Four lugs hang a 23 kg control cabinet on the uprights of a machine frame; 40 a year.

- Cabinet side: one M6 thread in the back wall for each lug, 25 in from the side edge.
- Frame side: an M8 button-head screw (head 14 wide) in an upright slot, 15 outside the cabinet's edge, so 40 from the M6 thread.
- Two people lift the cabinet onto the M8 screws, which are set beforehand, and let go. The screws are then tightened with a key that passes along the cabinet's side.
- The cabinet's back may stand up to 15 off the frame, and nothing may project between lug and frame.
- Left and right lugs should be the same piece.
- If only two lugs bear, each carries 113 N downward.
- The air is humid.

Two people can't hold 23 kg and start four screws at once, so each lug has a keyhole. Its 15 mm round passes the 14 mm head, and a slot 9 wide lets the cabinet drop 11 onto the screw. The slot runs both up and down from the round, so the piece can be turned end for end and serves at left and right.

The lug is a plate 70 x 40 x 10, milled from 6061-T6 and anodised. Its two holes are 40 apart, as the neighbours ask. The M6 screw sits in a counterbore 6.5 deep, so its head stays below the face that lies on the frame, with 3.5 of metal under it.

The load is light: 113 N on an 8 mm screw through 10 of thickness presses with 113 / 80 = 1.4 MPa. But over the 40 between the screws it also turns the lug by 4.5 N m, which friction must hold. When the two people let go, only the M6 screws are tight, so these are tightened to 9 N m before the lift. Each then clamps with 9 / (0.2 x 0.006) = 7500 N, and with a friction of 0.15 at a mean radius of 5 mm it holds 0.15 x 7500 x 0.005 = 5.6 N m.

The lug can't keep the loose M8 screws from sliding down their upright slots with the cabinet. So before the lift a second slot nut is locked right under the nut of the upper screw in each upright, with an M8 x 10 grub screw against the slot's floor, which stays below the frame's face. At 4 N m it presses with 4 / (0.2 x 0.008) = 2500 N, and holds at least 0.15 x 2500 = 375 N against the 113 N.

CAD program (build123d, mm):

```python
"""Cabinet lug. Z = 0 lies on the cabinet's back; the counterbore faces the frame. The keyhole hangs on a screw that is set beforehand, and runs both ways, for left and right lugs alike."""

from build123d import *

CLEAR = {3: 3.4, 4: 4.5, 5: 5.5, 6: 6.6, 8: 9}
SINK = {3: 6, 5: 9.5, 6: 11, 8: 13.5}
POST_Y = -480
BOX_Y = -745
LUG_LENGTH = 70
LUG_HEIGHT = 40
LUG_THICK = 10
LUG_INNER = 225
LUG_OUTER = POST_Y - BOX_Y
KEYHOLE_D, KEYHOLE_DROP = 15, 11
DOWN = (Align.CENTER, Align.CENTER, Align.MAX)


def outline(corners):
    """A sketch through corners (x, y) or (x, y, radius)."""
    with BuildSketch() as sketch:
        Polygon(*[corner[:2] for corner in corners], align=None)
        for x, y, *radius in corners:
            if radius:
                fillet(sketch.vertices().sort_by_distance((x, y, 0))[0], radius[0])
    return sketch.sketch


def rectangle(x0, y0, x1, y1, *radius):
    return [(x0, y0, *radius), (x1, y0, *radius), (x1, y1, *radius), (x0, y1, *radius)]


def drill(places, d, depth):
    with Locations(*places):
        Cylinder(d / 2, depth, align=DOWN, mode=Mode.SUBTRACT)


def counterbore(places, size, sink, depth):
    drill(places, SINK[size], sink)
    drill(places, CLEAR[size], depth)


def top(points, z):
    return [Pos(x, y, z) for x, y in points]


LUG_EDGE = rectangle(-LUG_LENGTH / 2, -LUG_HEIGHT / 2, LUG_LENGTH / 2, LUG_HEIGHT / 2, 6)
LUG_HOLE, LUG_SINK = (LUG_OUTER - LUG_INNER) / 2, 6.5

with BuildPart() as part:
    extrude(outline(LUG_EDGE), LUG_THICK)
    counterbore(top([(-LUG_HOLE, 0)], LUG_THICK), 6, LUG_SINK, LUG_THICK)
    with BuildSketch():
        with Locations((LUG_HOLE, 0)):
            Circle(KEYHOLE_D / 2)
            SlotCenterToCenter(2 * KEYHOLE_DROP, CLEAR[8], rotation=90)
    extrude(amount=LUG_THICK, mode=Mode.SUBTRACT)

result = part.part
```
